Two of these meet behind a cable opening in a server cabinet's baffle. Each closes half of it, lets cables through and shuts again.

- Datum: the opening's centre line and mid-length, on the back of the sheet.
- Opening: 451 mm long, edge 22.2 mm from the centre line.
- The sheet is flat out to 29 mm, where a bend begins.
- A clamp presses on the band from 24 to 29 mm and stands 1.6 mm off the sheet.
- Square holes that must stay free begin 227.8 mm from mid-length.
- Air pushes on it with 25 Pa. A patch cable with its plug must pass with under 20 N, and 1U gear must be able to push the whole lip aside.
- 18,000 a year.

It has to be soft enough to bend round a plug and springy enough to come back, so I take EPDM sheet of 40 Shore A, 2 mm thick. The clamp squeezes that by 0.4 mm, a fifth, which holds it against a pull.

The lip is 29 mm wide, from the centre line to the bend, and 452 mm long. That covers the opening's ends by 0.5 mm and stops 1.8 mm short of the square holes.

Seventeen slits, 20 mm long and 25 mm apart, make fingers that move singly, so the rest stay shut round a cable. With a modulus of about 1.7 MPa a finger's stiffness is 3 × 1.7 × 16.7 / 20³ = 0.01 N/mm; friction will decide the 20 N, which is to be tested. Under 25 Pa a finger bows by less than 1 mm.

A steel-rule die cuts outline and slits in one stroke. The slits are knife cuts that remove no rubber, so they close fully.

The part in FreeCAD (millimetres):

```python
"""Cable lip. Its free edge lies on x = 0."""

import FreeCAD as App
import Part
from FreeCAD import Vector

RAIL_X = 267
T, BEND_R = 2, 2
INNER_R = 0.8
FOAM_W = 30
WIPE = 2
SEAL_X = RAIL_X - WIPE
NOTCH_X = SEAL_X + FOAM_W
OUTER_X = 361
BAY_X = (NOTCH_X + OUTER_X) / 2
CHANNEL = OUTER_X - T - BAY_X  # from an opening's middle to the inside of either flange
RUBBER_L, RUBBER_W, RUBBER_T = 452, CHANNEL - BEND_R, 2  # they end short of all the square holes
SLITS, SLIT_PITCH, SLIT_L, SLIT_W = 17, 25, 20, 0.2  # knife cuts, drawn with a width

strip = Part.makeBox(RUBBER_W, RUBBER_L, RUBBER_T, Vector(0, -RUBBER_L / 2, 0))
corners = [e for e in strip.Edges if e.BoundBox.ZLength > RUBBER_T / 2]
strip = strip.makeFillet(INNER_R, corners)

slits = []
for i in range(SLITS):
    y = (i - (SLITS - 1) / 2) * SLIT_PITCH
    slits.append(Part.makeBox(SLIT_L, SLIT_W, RUBBER_T, Vector(0, y - SLIT_W / 2, 0)))

result = strip.cut(slits)
Part.show(result)
```
